Left-handed propeller for an underwater thruster, 360 a year. It must push about equally both ways: 90 N at 1,500 rpm and 1.6 N m.

Axial positions run from the shoulder of a fixed 10 mm stub, positive toward its tip at 18:
- Two flanged bushes run on the stub: 12 mm outside, 8 long, flanges 18 x 1, with 0.3 mm play at each end.
- A magnet rotor drives it: 44 mm outside, from −38 to −6. Its end at −6 has six slots in the rim, 2.6 wide, 2 deep inward, 3.2 deep along. The magnets slip at 5 N m.
- A 4 mm ring is glued in behind the rotor. Fixed screw heads begin at −45.
- The duct's bore is 148 mm.

The rotor can is smooth steel, and glue may let go in water. Sand and weed will pass through.

Twisted blades in these numbers call for moulding. Glass-filled nylon is stiff enough and stands sea water. One piece holds blades, rotor seat and bush boss.

Three blades of 144 mm diameter leave 2 mm to the duct. Pitch is 150 mm. The sections are symmetric, so both directions work alike. At the hub a blade is about 38 mm wide and 4.1 mm thick; its 32 N, 24 mm out, bends it at roughly 15 MPa.

The hub is cored to a wall of about 3.5 mm, so it cools evenly. Draft is 0.8°, and the mould parts along the middle of the blades' 1.2 mm edges. Blade roots and the hollow round the bush boss have 1.75 mm radii. The corners against the rotor, at its seat and its driving ribs, stay sharp so that it fits.

Glue only beds the rotor. Six ribs in the hub reach 3 mm into its slots. At slip each carries 5,000 / 6 / 21 = 40 N on 6 mm², or 7 MPa. The ribs narrow toward the mouth, so they draw from the core.

The 12 mm bore is reamed after moulding, so that both bushes line up.

The model, in build123d:

```python
"""Left propeller. The stub's shoulder lies at z = 297 and its tip at z = 315."""

import math
from build123d import *

MAGNET_Z = 259
MAGNET_L = 32
OUTER_MAGNET = (31, 44)
CUP_END = 297
STUB_END = 315
HUB_START = 255
BUSH_D = 12
BUSH_FLANGE = (18, 1)
END_PLAY = 0.3
HUB_D, HUB_TIP_D, HUB_WALL, HUB_BOSS, MAGNET_STOP, DRAFT = 52, 26, 3.5, 18, 42.6, 0.8
DOGS = 6
DOG_W = 2.6
DOG_TIP_D = 40
DOG_L = 3
INNER_ROUND, OUTER_ROUND = HUB_WALL / 2, 1.5 * HUB_WALL  # in the hub's corners and at the blades' roots, and round its outside
PROP_D, PROP_PITCH, BLADES, BLADE_Z, BLADE_EDGE = 144, 150, 3, 276, 1.2
BLADE_ROWS = ((16, 29, 4.2), (38, 50, 4), (56, 62, 3.2), (76, 67, 2.4))  # radius, chord, thickness
DUCT_L = 78
DOWN = Rot(180, 0, 0)
ABOVE = (Align.CENTER, Align.CENTER, Align.MIN)
HUB_FLOOR, HUB_END = CUP_END + BUSH_FLANGE[1] + END_PLAY, STUB_END - BUSH_FLANGE[1] - END_PLAY


def rod(d, top, bottom):
    return Solid.make_cylinder(d / 2, top - bottom, Plane.XY.offset(bottom))


class PlainHole(BasePartObject):
    """A hole that runs down from its place."""

    def __init__(self, d, depth):
        super().__init__(rod(d, 0, -depth), mode=Mode.SUBTRACT)


def half_section(*corners):
    """The half section of a turned piece through corners (diameter, z) or (diameter, z, chamfer)."""
    points = [Vector(c[0] / 2, 0, c[1]) for c in corners]
    outline = []
    for k, (corner, point) in enumerate(zip(corners, points)):
        neighbours = (points[k - 1], points[(k + 1) % len(points)])
        outline += [point + (n - point).normalized() * corner[2] for n in neighbours] if len(corner) > 2 else [point]
    return Face(Wire.make_polygon(outline))


def with_rounds(section, radius, *corners):
    """A half section with these of its corners (diameter, z) rounded."""
    return section.fillet_2d(radius, [section.vertices().sort_by_distance((d / 2, 0, z))[0] for d, z in corners])


def drafted(d, length):
    """A moulded diameter, so far along the way in which it widens."""
    return round(d + 2 * length * math.tan(math.radians(DRAFT)), 2)


def chord_end(radius, chord, hand):
    """From the middle of a blade's section to its edge, at the pitch of this radius."""
    return Vector(chord / 2, 0).rotate(Axis.Z, hand * math.degrees(math.atan2(PROP_PITCH, 2 * math.pi * radius)))


def blade_section(radius, chord, thickness, hand):
    """A symmetric section, so that the blade pulls both ways; the mould parts in the middle of its edges."""
    end, land = chord_end(radius, chord, hand), Vector(0, BLADE_EDGE / 2)
    belly = end.normalized().rotate(Axis.Z, 90) * thickness / 2
    edges = [edge for s in (1, -1) for edge in (Edge.make_three_point_arc((land + end) * s, belly * s, (land - end) * s), Edge.make_line((land - end) * s, (-land - end) * s))]
    return Plane.YZ.offset(radius) * Pos(0, BLADE_Z) * Face(Wire(edges))


def blade_bed(hand):
    """The room behind a blade, which the mould's core fills."""
    sections, sole = [], HUB_START - BLADE_Z
    for radius, chord, _ in BLADE_ROWS:
        ends = [chord_end(radius, chord + 3, hand) * s for s in (1, -1)]
        feet = [(end.X + math.copysign(end.Y - sole, end.X) * math.tan(math.radians(3)), sole) for end in ends]
        sections.append(Plane.YZ.offset(radius) * Pos(0, BLADE_Z) * Face(Wire.make_polygon(ends + feet[::-1])))
    with BuildPart() as bed:
        loft(sections)
    return bed.part


def blade_roots(screw):
    """The edges in which the blades meet the hub: those of their backs, then those of their faces."""
    on_hub = lambda edge: all(abs(math.hypot((edge @ t).X, (edge @ t).Y) - HUB_D / 2) < 1 for t in (0, 0.5, 1))
    roots = screw.edges().filter_by(lambda edge: edge.length > BLADE_ROWS[0][1] and abs(edge.center().Z - BLADE_Z) < BLADE_ROWS[0][2] and on_hub(edge))
    return roots.filter_by(lambda edge: edge.center().Z < BLADE_Z), roots.filter_by(lambda edge: edge.center().Z > BLADE_Z)


def hub_dog():
    """A rib down the hub's wall, which narrows toward the mouth."""
    top, deep = HUB_FLOOR + HUB_WALL, (OUTER_MAGNET[1] + HUB_WALL - DOG_TIP_D) / 2
    with BuildPart() as dog:
        with BuildSketch():
            with Locations((DOG_TIP_D / 2, 0)):
                Rectangle(deep, DOG_W, align=(Align.MIN, Align.CENTER))
        extrude(amount=top - (MAGNET_Z + MAGNET_L - DOG_L), taper=DRAFT)
    return at(top) * DOWN * dog.part


def at(z):
    return Pos(0, 0, z)


hand = -1

seat, stop, length = OUTER_MAGNET[1] + 0.1, MAGNET_Z + MAGNET_L, HUB_FLOOR - HUB_START
with BuildPart() as blade:
    loft([blade_section(*row, hand) for row in BLADE_ROWS])
    with Locations((0, 0, BLADE_Z)):
        Cylinder(PROP_D / 2, DUCT_L, rotation=(0, 0, 180), mode=Mode.INTERSECT)
with BuildPart() as pad:  # behind each blade the hub's draft runs the other way
    with Locations((0, 0, HUB_START)):
        Cone(HUB_D / 2 + 0.2, drafted(HUB_D, length) / 2 + 0.2, length, rotation=(0, 0, 180), align=ABOVE)
    add(blade.part)
    fillet(blade_roots(pad)[0], INNER_ROUND)
    add(blade_bed(hand), mode=Mode.INTERSECT)
cone = (drafted(HUB_D, -length), HUB_FLOOR), (HUB_TIP_D, HUB_END)
hollow = (MAGNET_STOP, HUB_FLOOR), (drafted(HUB_BOSS, HUB_END - HUB_FLOOR), HUB_END - 1)
core = half_section((0, HUB_START), (drafted(seat, stop - HUB_START) + 1, HUB_START), (drafted(seat, stop - HUB_START - 0.5), HUB_START + 0.5), (seat, stop),
                    (drafted(MAGNET_STOP, HUB_FLOOR - stop), stop), *hollow, (HUB_BOSS, HUB_FLOOR), (0, HUB_FLOOR))
with BuildPart() as room:
    revolve(with_rounds(core, INNER_ROUND, *hollow), Axis.Z)
    with PolarLocations(0, DOGS):
        add(hub_dog(), mode=Mode.SUBTRACT)
with BuildPart() as screw:
    revolve(with_rounds(half_section((0, HUB_START), (HUB_D, HUB_START), *cone, (0, HUB_END)), OUTER_ROUND, *cone), Axis.Z)
    with PolarLocations(0, BLADES, 60):
        add(blade.part)
    fillet(blade_roots(screw)[1], INNER_ROUND)
    with PolarLocations(0, BLADES, 60):
        add(pad.part)
    add(room.part, mode=Mode.SUBTRACT)
    with Locations((0, 0, HUB_END)):
        PlainHole(BUSH_D, HUB_END - HUB_FLOOR)

result = screw.part
```
